The main brush of a robot vacuum is driven through a small spur gearbox, and this gear bridges the last gap. It turns freely on a fixed 2 mm steel pin, which is the datum.

All teeth are module 0.6 with a 20° pressure angle. The driving pinion has 12 acetal teeth, profile shift +0.3, at a centre distance of 15.6 mm. The driven gear has 24 acetal teeth, shift +0.3, at 19.2 mm. Seen from the pin the two lie 104° apart. Measured from one end of the room for your gear, the pinion's teeth cover 0 to 3.55 mm and the driven gear's 0.15 to 3.65 mm.

Housing bosses 5 mm across hold the gear between two faces 3.8 mm apart. The room round it has a radius of 13 mm.

The brush runs at 1,200 rpm. It needs 0.045 N m, and 0.25 N m in a jam with hair. There is grease, and some fine dust. One per robot, 200,000 a year.

The centre distances fix the teeth: 2 × 15.6 / 0.6 − 12 = 40. They are standard distances, so the shift must be −0.3 to balance the +0.3 of both partners.

A jam puts 0.25 / 0.0072 = 35 N on a tooth. Over 3.4 mm of shared face, with a form factor of 0.35, that is about 49 MPa. An idler's teeth are also bent one way by the driver and the other way by the driven gear in every turn. That calls for glass-filled PA6, which is stronger than plain acetal and runs against acetal on both sides.

The gear is 3.5 mm thick, with 0.3 mm of end play between the bosses, and 24.8 mm across the tips. The 2.12 mm bore turns freely on the pin. A ring-shaped recess 1.3 mm deep in one face thins the web to 2.2 mm, so it cools more evenly and the rim stays round. The gate sits on the web, away from the teeth.

The part in build123d (millimetres):

```python
"""Idler gear."""

import math
from build123d import *

DRAFT = 0.6
MODULE, SHIFT, BACKLASH = 0.6, 0.3, 0.12
IDLER_T = 40
PIN_D = 2


def polar(r, angle, centre=(0, 0)):
    return centre[0] + r * math.cos(math.radians(angle)), centre[1] + r * math.sin(math.radians(angle))


def disc(d, *places):
    with BuildSketch() as outline, Locations(*places or [(0, 0)]):
        Circle(d / 2)
    return outline.sketch


def poly(*points):
    """A closed outline; an entry of four numbers is an arc through the first point to the second."""
    edges, here = [], points[-1][-2:]
    for point in points:
        edges.append(Edge.make_line(here, point) if len(point) == 2 else Edge.make_three_point_arc(here, point[:2], point[2:]))
        here = point[-2:]
    face = Face(Wire(edges))
    return Sketch([face if face.normal_at().Z > 0 else -face])


def gear_outline(teeth, shift):
    """Involute teeth of 20 degrees; the first points along +X."""
    pitch = MODULE * teeth / 2
    base, tip, root = pitch * math.cos(math.radians(20)), pitch + MODULE * (1 + shift), pitch - MODULE * (1.25 - shift)
    involute = lambda r: math.tan(math.acos(base / r)) - math.acos(base / r)
    thickness = MODULE * (math.pi / 2 + 2 * shift * math.tan(math.radians(20))) - BACKLASH / 2
    half = lambda r: math.degrees(thickness / (2 * pitch) + involute(pitch) - involute(max(r, base)))
    start = max(base, root)
    middle, points = (start + tip) / 2, []
    for tooth in range(teeth):
        flank = lambda r, side: polar(r, tooth * 360 / teeth + side * half(r))
        points += [flank(root, -1), *[flank(start, -1)] * (start > root), (*flank(middle, -1), *flank(tip, -1)), flank(tip, 1), (*flank(middle, 1), *flank(start, 1)), *[flank(root, 1)] * (start > root)]
    return poly(*points)


def prism(outline, z0, z1, draft=DRAFT, on=Plane.XY):
    """The outline at z0, drawn to z1 and narrowing by the draft (widening, if that is negative)."""
    base = on.offset(z0)
    way, solids = base.z_dir * (z1 - z0), []
    for face in outline.faces():
        solid = Solid.extrude(base * face, way)
        walls = [wall for wall in solid.faces() if abs(wall.normal_at().dot(base.z_dir)) < 0.5]
        solids.append(solid.draft(walls, Plane(base.origin, z_dir=way), draft) if draft else solid)
    return Part(solids)


def pad(outline, z0, z1, draft=DRAFT, on=Plane.XY):
    add(prism(outline, z0, z1, draft, on))


def pocket(outline, z0, z1, draft=DRAFT, on=Plane.XY):
    cut(prism(outline, z0, z1, draft, on))


def cut(*solids):
    add(list(solids), mode=Mode.SUBTRACT)


def holes(d, places, z0, z1):
    pocket(disc(d, *places), z0, z1, 0)


with BuildPart() as gear:
    pad(gear_outline(IDLER_T, -SHIFT), 0, 3.5, 0)
    pocket(disc(18.4) - disc(6.5), 3.5, 2.2, 5)
    holes(PIN_D + 0.12, [(0, 0)], 0, 3.5)

result = gear.part
```
